Two steel pressure vessels each need a threaded port in the side: one for a relief valve, the other for a pressure switch. Both instruments have a 1/4 NPT male thread that enters 10 mm when tight.

The vessels are 114.3 in diameter, with walls of 3 and 2.6, and each has a radial hole of 19.05. Measured from the vessel's outside along the hole's axis, the instrument's thread must begin at 15. Inside are helium and a little oil at up to 29.6 bar. The port has to take the wrench when an instrument is fitted, and mustn't leak for the life of the vessel. With two in each machine we need 4,000 a year.

The vessel's wall, 3 mm at most, is too thin for a pipe thread that needs 10 mm. So the thread gets a boss of its own, 15 mm high, turned from 22.2 mm bright bar. Mild steel welds to the vessel.

A spigot of 18.95 mm centres it in the hole and is 3 mm long, about the wall's thickness, so the same part suits both vessels. The flat shoulder touches the round shell on one line and stands off by up to 1.1 mm at the sides; the weld fills that.

The 1/4 NPT thread runs right through, 18 mm, so the instrument can't bottom before its taper tightens. Where the instrument's thread sits, 4.4 mm of steel remain round it, which carries the wrench's torque and the taper's spread. At 29.6 bar the pressure pushes on the 19 mm hole with only 840 N.

The part in CadQuery (millimetres):

```python
"""Relief boss."""

import cadquery as cq

NPT_QUARTER = 13.5
SLIP = 0.1  # in sockets and laps that are brazed or welded
BOSS_D = 22.225
BOSS_L = 15
SPIGOT_HOLE = 19.05
SPIGOT_L = 3
SPIGOT_D = SPIGOT_HOLE - SLIP

# A boss with its shoulder on z = 0
result = (
    cq.Workplane("XY")
    .circle(BOSS_D / 2)
    .extrude(BOSS_L)
    .faces(">Z")
    .edges()
    .chamfer(1)
    .faces("<Z")
    .workplane()
    .circle(SPIGOT_D / 2)
    .extrude(SPIGOT_L)
    .faces(">Z")
    .workplane()
    .hole(NPT_QUARTER)
)
```
